- Half of the housing of a toy's bead launcher. The other half closes it at z = 0.
- Frame: x rearward along the bore, y up, z left.
- Four 2.6 mm screws from this side at (−15, −13.6), (11, −25.5), (35, 9), (75.5, −9.8).
- Cylinder: 18 mm tube, x −25 to 9. Piston runs in it; its rack behind is 4 thick, 6.6 at y 1.5 to 3.5, and travels 25.5. Its spring's guide, flange 13 × 9.4 × 1.7, sits at x 80 and pushes with 10 N.
- Feed tee, on the cylinder's front: its 11.6 mm spout leaves through the front wall at x −29, with a key on top, 2.4 wide and up to y 8.6.
- 2 mm steel pins: sector gear (21, −13), cluster gears (35.9, −14.3) and (48.4, −16.5).
- Motor: 180 can, 20 × 15 × 32, axis (60.8, −18.7), front face at z 9.2.
- Tappet bar, y −8 to −4, z −10.2 to −8.4, slides 11.2; spring seat at x 42.2.
- Click leaf on 2 mm pegs at (41.6, −27.2) and (48, −27.2).
- Turret: half-round seats for 5 mm pegs at x −8 and 78, from z −12.3.
- Hand assembly; 50,000 a year.

With hand assembly, I want one half to hold everything while the other is just a lid. So this half takes the motor, all pins, the tappet and the click, each laid in from the open side. It is moulded in ABS with 1.6 mm walls and needs no slide.

Its depth follows the contents along the bore, 12 mm, and at the motor's tail, 26.6. Round the gears it is 19.6, like the other half, though here their deepest pin ends at z −10.8.

The pins press into 1.97 mm holes, and their positions are held within a zone of 0.14, since they set the gears' mesh. The motor sits in a deep pocket whose narrow crush ribs squeeze it by 0.03 mm a side. It can't rock its pinion out of mesh, and needs no screws. A thick rib ties the pocket to the walls. With full walls it would make solid ABS of up to 4.4 mm, nearly three times the 1.6 elsewhere, which would sink and could take the 0.03 squeeze away. So the case's outside is cut back there from z −2 down, to leave 2 mm round the pocket. The cut stops at y −15.6, short of the bore's housing, so a strip up to 2.9 mm high stays 3.7 thick beside the pocket. Under the pocket it stops at x 57, short of the open room there, so a second strip, 2.2 wide, stays up to 3.8 thick. Both can sink, but no crush rib stands on them.

Two saddles carry the cylinder, one at its front end and one toward its rear, with a stop behind it and notches for the tappet beside it. Ribs at the rear form a pocket for the spring guide, so the 10 N goes into the end wall. A 5 mm peg at each end hangs the case in the turret.

The model, in CadQuery:

```python
"""Right launcher case."""

from math import cos, radians, sin, sqrt, tan
import cadquery as cq

WALL, DRAFT, PIN_DRAFT, SHUT_OFF = 1.6, 1.0, 0.6, 4  # the last is the lean where a mould's halves shut on each other
CORNER_R, SHARP = WALL / 2, 33  # inside a shell, a corner that turns by more than this angle is rounded
ROOT_R = 0.5  # at the foot of ribs, bosses and raised blocks
SCREW_HOLE = 2.9
BOSS_D, WELL_D, WELL_BORE, WELL_FLOOR, SPIGOT = 5.2, 8.2, 5.6, 1.8, 1.0
MODULE = 0.6
PINION_Z = 10
CLUSTER_Z = 32
OUTPUT_Z = 40
GEAR_W, PINION_W, GEAR_TOP, GEAR_STEP, END_PLAY = 3.5, 4.5, 15, 4.2, 0.2
GEAR_PIN_L = 16
PIN_TIGHT = 1.97
PIN_BOSS_D = 4.1
MOTOR_D = 20
MOTOR_FLAT = 15
MOTOR_L = 25
MOTOR_FACE = 9.2
LONG_MOTOR_L = 32  # 180-size can, for the launcher
CRADLE_WALL = 1.3
CRADLE_TOP = 2.5
CRUSH_W, CAN_GRIP, CAN_LEAD_IN = 0.3, 0.03, (0.4, 3, 10)  # straight crush ribs: width, squeeze a side, and flare, depth and angle of their lead-in
ON_FLATS, ON_DIAGONAL = 90, 35  # bearings of the pairs of crush ribs round the can
LAUNCHER_TRAIN = (-5, -10, -10)
SECTOR_AT = (21, -13)
CYLINDER_X = (-25, 9)
CYLINDER_D = 18
CYLINDER_BORE = 16
PISTON_X, PISTON_T, PISTON_TRAVEL, SPRING_SPIGOT = (-21, 32), 4, 25.5, 4
SPOUT_D = 11.6
TEE_KEY = (2.4, 8.6)
PISTON_SPRING = dict(wire=0.65, outer=7.4, active_coils=20, free_length=63, fitted_length=48)  # 4 N at rest, 10 N drawn: about 0.04 J at the muzzle
GUIDE_FLANGE = (13, 9.4, 1.7)
TAPPET_Y = (-8, -4)
TAPPET_STROKE = 10.8
TAPPET_TRAVEL = 11.2
CAM_R = 8.5
CAM_Z = (-7.9, -4.9)
CAM_DROP = 3
TAPPET_FILLET = 3
TAPPET_SPRING = dict(wire=0.4, outer=4.6, active_coils=16, free_length=31, fitted_length=21)  # 1.9 N shut, 3.9 N open
TAPPET_ROD, SECTOR_PIN_L, SECTOR_PIN_TOP = (-5.6, -7.5, 2.4), 20, 9.2  # the spring's rod: y, z, width
CASE_HALF, GEARBOX_HALF, CASE_X, CASE_PEGS = 12, 19.6, (-29, 83.5), (-8, 78)
CLICK_PEGS = [(41.6, -27.2), (48, -27.2)]
CLICK_Z = (3.65, 6.05)
CASE_SCREWS = [(-15, -13.6), (11, -25.5), (35, 9), (75.5, -9.8)]
RELIEF_WALL, RELIEF_TOP = 2, -2  # left round the motor's pocket where the outside is cut back, and the level where that begins
SIDES = (1, -1)
UP = cq.Vector(0, 0, 1)
ABOVE = cq.Solid.makeBox(380, 380, 150, cq.Vector(-190, -190, 0))  # all that lies above the seam


def polar(r, angle, at=(0, 0)):
    return at[0] + r * cos(radians(angle)), at[1] + r * sin(radians(angle))


def rect(x0, x1, y0, y1):
    return [(x0, y0), (x1, y0), (x1, y1), (x0, y1)]


def anticlockwise(points):
    return points if sum(a[0] * b[1] - a[1] * b[0] for a, b in zip(points, points[1:] + points[:1])) > 0 else points[::-1]


def inset(points, by):
    """The outline with every edge moved inward."""
    points, moved = anticlockwise(points), []
    for before, corner, after in zip(points[-1:] + points[:-1], points, points[1:] + points[:1]):
        before, corner, after = cq.Vector(*before), cq.Vector(*corner), cq.Vector(*after)
        a, b = (corner - before).normalized(), (after - corner).normalized()
        reach = by / (1 + a.dot(b))
        moved.append((corner.x - (a.y + b.y) * reach, corner.y + (a.x + b.x) * reach))
    return moved


def prism(points, z0, z1, lean=0.0):
    """The outline at z0, extruded to z1 and drafted toward z1."""
    foot = [cq.Vector(x, y, z0) for x, y in anticlockwise(points)]
    end = [cq.Vector(x, y, z1) for x, y in inset(points, abs(z1 - z0) * tan(radians(lean)))]
    loops = [foot, end] + [[foot[i - 1], foot[i], end[i], end[i - 1]] for i in range(len(foot))]
    faces = [cq.Face.makeFromWires(cq.Wire.makePolygon(loop, close=True)) for loop in loops]
    return cq.Solid.makeSolid(cq.Shell.makeShell(faces)).fix()


def rib(points, root, tip, lean=PIN_DRAFT):
    """A rib that has this outline at its tip and thickens toward its root."""
    return prism(inset(points, -abs(tip - root) * tan(radians(lean))), root, tip, lean)


def post(at, d, root, tip, lean=PIN_DRAFT):
    """A boss or core pin that is d across at its tip and thickens toward its root."""
    h, foot, way = abs(tip - root), cq.Vector(*at, tip), cq.Vector(0, 0, 1 if root > tip else -1)
    if lean:
        return cq.Solid.makeCone(d / 2, d / 2 + h * tan(radians(lean)), h, foot, way)
    return cq.Solid.makeCylinder(d / 2, h, foot, way)


def rod(at, d, z0, z1):
    return post(at, d, z0, z1, 0)


def rounded(room):
    """The room with its sharp edges filleted, so that the walls round it meet without a notch. It is open upward."""
    def sharp(edge):
        a, b = [face.normalAt() for face in room.Faces() if any(edge.isSame(other) for other in face.Edges())]
        return a.getAngle(b) > radians(SHARP) and max(a.z, b.z) < 0.5

    return room.fillet(CORNER_R, [edge for edge in room.Edges() if sharp(edge)])


def block(plan, seam, end, wall=0.0, past=2):
    """Half of a faceted body: its plan at the seam, drafted toward its end.
    With wall, the room inside it, which is rounded behind a full wall. It starts past the seam, where it is cut off later."""
    way = 1 if end > seam else -1
    past += bool(wall)
    body = prism(inset(plan, wall - past * tan(radians(DRAFT))), seam - way * past, end - way * wall, DRAFT)
    return rounded(body) if wall == WALL else body


def new_edges(combined, *shapes):
    """The edges that none of these shapes had before they were combined."""
    old = [edge for shape in shapes for edge in shape.Edges()]
    return cq.Compound.makeCompound(combined.Edges()).cut(*old).Edges()


def rooted(room, standing):
    """The room less these ribs and bosses, with a radius at their roots."""
    core = room.cut(*standing).clean()
    return core.fillet(ROOT_R, new_edges(core, room, *standing))


def blend(body, shape):
    """Adds a block to the outside, with a radius in the creases."""
    combined = body.fuse(shape).clean()
    return combined.fillet(ROOT_R, new_edges(combined, body, shape))


def train(output_at, output_teeth, bearings):
    """Centres from the output gear back to the motor."""
    centres, driven = [output_at], output_teeth
    for bearing in bearings:
        centres.append(polar(MODULE * (driven + PINION_Z) / 2, bearing, centres[-1]))
        driven = CLUSTER_Z
    return centres


def gear_top(stage):
    """Top face of the cluster gear that is this many meshes from the motor (0 is the first)."""
    return GEAR_TOP - stage * GEAR_STEP


def pin_top(stage):
    return min(gear_top(stage) + 4, GEAR_TOP + 2)


LAUNCHER_GEARS = train(SECTOR_AT, OUTPUT_Z, LAUNCHER_TRAIN)
CLUSTER_W = GEAR_W + PINION_W
TERMINAL_SLOT = rect(-13, -8, -3.2, 3.2)


def can(grow, z0, z1, taper=0.0):
    """The motor's can with its two flats, grown by this much at z0 and tapered toward z1."""
    tip = grow - abs(z1 - z0) * tan(radians(taper))
    flat = MOTOR_FLAT / 2 + tip
    return post((0, 0), MOTOR_D + 2 * tip, z0, z1, taper).intersect(rib(rect(-MOTOR_D, MOTOR_D, -flat, flat), z0, z1, taper))


def crush_ribs(back):
    """Pairs of narrow, straight ribs that grip the can, so that it can't rock its pinion out of mesh."""
    flare, depth, angle = CAN_LEAD_IN
    flats, diagonal = [rib(rect(-12, 12, -CRUSH_W / 2, CRUSH_W / 2), back, CRADLE_TOP - 1).rotate(cq.Vector(), UP, bearing)
        for bearing in (ON_FLATS, ON_DIAGONAL)]
    ribs = flats.fuse(diagonal).clean()
    return ribs.cut(can(-CAN_GRIP, back, CRADLE_TOP)).cut(can(flare, CRADLE_TOP, CRADLE_TOP - depth, angle)).clean()


def cradle_parts(floor, back):
    """The motor's pocket, down to this floor: its outside, and its bore with ribs and a slot for the terminals."""
    lean = (CRADLE_TOP - floor) * tan(radians(DRAFT))
    seat = CRADLE_TOP - back
    outside = can(CRADLE_WALL + 2 * lean - 0.1, floor - WALL, CRADLE_TOP, DRAFT)
    strips = (rect(-0.5, 0.5, -12, 12), rect(-12, 12, 5.4, 6.2), rect(-12, 12, -6.2, -5.4))  # ribs that centre the can, and ledges under it
    bore = can(lean + 0.1, CRADLE_TOP, floor, DRAFT).cut(*(rib(strip, floor - 1, CRADLE_TOP - 1) for strip in strips)).clean()
    bore = bore.fuse(rod((0, 0), 10.2, floor, back)).clean()
    bore = bore.fuse(can(0.02 + seat * tan(radians(PIN_DRAFT)), CRADLE_TOP, back, PIN_DRAFT)).clean()
    bore = bore.fuse(rib(TERMINAL_SLOT, CRADLE_TOP, back)).clean()
    return outside, bore.cut(crush_ribs(back)).clean()


def pin_hole(at, d, mouth, end):
    way = 1 if end > mouth else -1
    profile = [(0, mouth), (d / 2 + 0.25, mouth), (d / 2, mouth + way * 0.3), (d / 2, end), (0, end)]
    return cq.Workplane("XZ", origin=(*at, 0)).polyline(profile).close().revolve(360, (0, 0, 0), (0, 1, 0)).val()


LAUNCHER_MOTOR = cq.Location(cq.Vector(*LAUNCHER_GEARS[-1], 0), UP, 90)
SPRING_END = PISTON_X[1] + PISTON_SPRING["fitted_length"]
GUIDE_L = PISTON_SPRING["fitted_length"] - SPRING_SPIGOT - PISTON_TRAVEL
LONG_MOTOR_BACK = MOTOR_FACE - LONG_MOTOR_L
TAIL_HALF = GEARBOX_HALF + LONG_MOTOR_L - MOTOR_L
CASE_FLOOR = WALL - TAIL_HALF - 0.5
LUG_FACE = SECTOR_AT[0] + sqrt(CAM_R**2 - CAM_DROP**2) - TAPPET_STROKE
LUG_BACK = LUG_FACE + 3
TAPPET_SEAT = LUG_BACK + TAPPET_SPRING["fitted_length"]


def along_bore(d, x0, x1):
    return cq.Solid.makeCylinder(d / 2, x1 - x0, cq.Vector(x0, 0, 0), cq.Vector(1, 0, 0))


def case_half(way, wall):
    x0, x1 = CASE_X
    body = block([(x0, 12), (x0, -12), (-20, -18.5), (x1, -14.5), (x1, 6.5), (38, 14)], 0, way * CASE_HALF, wall)
    gearbox = block([(6, -1.5), (6, -28.4), (10.5, -30.3), (68, -32), (72.5, -28), (72.5, -4), (60, -1.5)], 0, way * GEARBOX_HALF, wall)
    if wall:
        body = body.fuse(gearbox).clean()
    else:
        body = blend(body, cq.Workplane(obj=gearbox).faces("<Z" if way < 0 else ">Z").edges().chamfer(1).val())
    if way < 0:  # the motor's tail
        tail = [(51.4, -2.2), (51.4, -31.1), (67.7, -31.5), (70.2, -29), (70.2, -4.4), (60, -2.2)]
        body = body.fuse(block(tail, 4 - GEARBOX_HALF, -TAIL_HALF, wall, past=0)).clean()
    return body


def case_skin():
    skin = case_half(-1, 0).fuse(*(post((x, 0), 5, 0, -CASE_HALF - 3) for x in CASE_PEGS)).clean()
    skin = skin.cut(ABOVE).clean()
    skin = skin.cut(*(rod((x, 0), 2.4, -CASE_HALF, -20) for x in CASE_PEGS)).clean()
    wells = [post(at, WELL_BORE, -21, -WELL_FLOOR) for at in CASE_SCREWS]
    wells += [rod(at, SCREW_HOLE, -WELL_FLOOR - 1, 0) for at in CASE_SCREWS]
    leads = cq.Workplane(origin=(13.2, 0, -TAIL_HALF)).rect(2.8, 6.4).extrude(WALL).edges("|Z").chamfer(0.8)  # motor leads
    return skin.cut(*wells).clean().cut(leads.val().moved(LAUNCHER_MOTOR)).clean()


def case_rails():
    """The cylinder's middle saddle, and rails for the piston and for the middle of its spring."""
    root, rear = -GEARBOX_HALF, CYLINDER_X[1]
    coil_r, span = PISTON_SPRING["outer"] / 2 + 0.3, (41, SPRING_END - GUIDE_L)
    return [rib(rect(2, 3.3, -12, 14), root, 0), rib(rect(rear + 1, 29, 0, 1.3), root, -(PISTON_T / 2 + 0.15)), rib(rect(rear + 1, 29, 3.7, 5), root, 0),
        rib(rect(*span, coil_r, coil_r + 1.3), -CASE_HALF, 0), rib(rect(*span, 0, 1.3), -CASE_HALF, -coil_r)]


def case_ribs():
    """The cylinder's front saddle and rear stop, and the pocket for the spring guide."""
    root, rear = -GEARBOX_HALF, CYLINDER_X[1]
    ribs = [rib(rect(-24, -22.7, -12, 14), root, 0), rib(rect(rear + 0.2, rear + 1.5, -5.5, 14), root, 0)]
    wide, high = (size / 2 + 0.1 for size in GUIDE_FLANGE[:2])
    ribs += [rib(rect(SPRING_END - 1.5, SPRING_END - 0.2, s * 3.9, s * 9), -CASE_HALF, 0) for s in SIDES]
    ribs += [rib(rect(SPRING_END - 1, CASE_X[1], s * (high + 0.05), s * (high + 1.6)), -CASE_HALF, 0) for s in SIDES]
    return ribs + [rib(rect(SPRING_END - 1, CASE_X[1], -0.7, 0.7), -CASE_HALF, -wide)]


def case_seats():
    rear = CYLINDER_X[1] + 1.9
    return [along_bore(CYLINDER_D + 0.1, CYLINDER_X[0], CYLINDER_X[1] - 1), along_bore(SPOUT_D + 0.7, CASE_X[0] - 1, CASE_X[0] + 2),
        along_bore(CYLINDER_BORE, 0, rear).cut(cq.Solid.makeBox(20, 20, 40, cq.Vector(0, 0, -20))),
        cq.Solid.makeBox(rear, 7.2, 7.4, cq.Vector(0, -3.6, -3.7)),
        rib(rect(CASE_X[0] - 1, CASE_X[0] + 2, 0, TEE_KEY[1] + 0.3), 0, -(TEE_KEY[0] / 2 + 0.1), SHUT_OFF)]


def tappet_way():
    """Notches in the saddles, in which the tappet slides beside the cylinder, and a flared one in the front wall, which also takes its fillet."""
    notch = lambda x0, x1, over, lean: rib(rect(x0, x1, TAPPET_Y[0] - 0.12, TAPPET_Y[1] + over), 0, WALL - CASE_HALF, lean)
    return [notch(CASE_X[0] + 2, CYLINDER_X[1] + 2, 0.12, PIN_DRAFT), notch(CASE_X[0] - 1, CASE_X[0] + 3, 0.6 * TAPPET_FILLET, SHUT_OFF)]


def click_shelf(root, tip):
    (x0, y), (x1, _) = CLICK_PEGS
    return rib(rect(x0 - 1.2, x1 + 1.2, y - 4, y - 1.15), root, tip)


def motor_relief():
    """What is cut from the case's outside behind the motor's pocket, so that the backing doesn't sink.
    It ends short of the open room beside the backing, and of the bore's housing."""
    lean = (CRADLE_TOP - CASE_FLOOR) * tan(radians(DRAFT))
    relief = rib(rect(-17, 3.1, -15, 3.8), -TAIL_HALF - 1, RELIEF_TOP, DRAFT)
    return relief.cut(can(lean + 0.1 + RELIEF_WALL, CRADLE_TOP, -TAIL_HALF - 2, DRAFT)).clean()


# bosses under each cluster gear, the motor's first, and their holes, in which the pins are tight
lower, tight = [], []
for k, at in enumerate(LAUNCHER_GEARS[-2:0:-1]):
    under_gear = gear_top(k) - CLUSTER_W - END_PLAY
    lower.append(post(at, PIN_BOSS_D, -GEARBOX_HALF, under_gear))
    tight.append(pin_hole(at, PIN_TIGHT, under_gear, pin_top(k) - GEAR_PIN_L))

place, under_cam, (y, z, w) = LAUNCHER_MOTOR * cq.Location(cq.Vector(), UP, 180), CAM_Z[0] - END_PLAY, TAPPET_ROD
outside, bore = (part.moved(place) for part in cradle_parts(CASE_FLOOR, LONG_MOTOR_BACK))
standing = [outside.cut(bore).clean()]
standing += [post(at, WELL_D, -GEARBOX_HALF, SPIGOT) for at in CASE_SCREWS]  # tubes that the screws are sunk in
click_pegs = [peg for at in CLICK_PEGS for peg in (post(at, 3.2, -GEARBOX_HALF, CLICK_Z[0]), rod(at, 2, *CLICK_Z))]
standing += [click_shelf(-GEARBOX_HALF, CLICK_Z[0]).fuse(*click_pegs).clean()]
tappet_ribs = [rib(rect(7, LUG_BACK + TAPPET_TRAVEL, -7.4, -6.2), -GEARBOX_HALF, WALL - CASE_HALF),  # a runner, and the spring's seat
    rib(rect(TAPPET_SEAT + 0.04, TAPPET_SEAT + 1.5, y - 3.2, -2), -GEARBOX_HALF, z + 2.6)
    .cut(rib(rect(TAPPET_SEAT - 1, TAPPET_SEAT + 3, y - w / 2 - 0.2, y + w / 2 + 0.2), 0, z - w / 2 - 0.2)).clean()]
backing = rib([(-14, -13), (6, -13), (6, -6), (-7, 6), (-14, 6)], -TAIL_HALF, -0.2).moved(LAUNCHER_MOTOR).cut(bore).clean()  # ties the cradle to the walls

# hollow the case, and leave its ribs and bosses standing
room = rooted(case_half(-1, WALL), case_rails() + lower + tappet_ribs + [post(SECTOR_AT, PIN_BOSS_D, -GEARBOX_HALF, under_cam)])
case = case_skin().cut(room.cut(*case_ribs(), *standing, backing).clean()).clean()

# what the ribs and bosses have past the seam, inside the other half
zone = case_half(1, WALL + 0.1).intersect(ABOVE)
case = case.fuse(*(shape.intersect(zone) for shape in lower + standing)).clean()

case = case.cut(*tight, pin_hole(SECTOR_AT, PIN_TIGHT, under_cam, SECTOR_PIN_TOP - SECTOR_PIN_L), *case_seats(), *tappet_way(),
    *(rod(at, BOSS_D + 0.35, 0, 2) for at in CASE_SCREWS)).clean()
case = case.cut(motor_relief().moved(LAUNCHER_MOTOR)).clean()

result = cq.Workplane(obj=case)
```
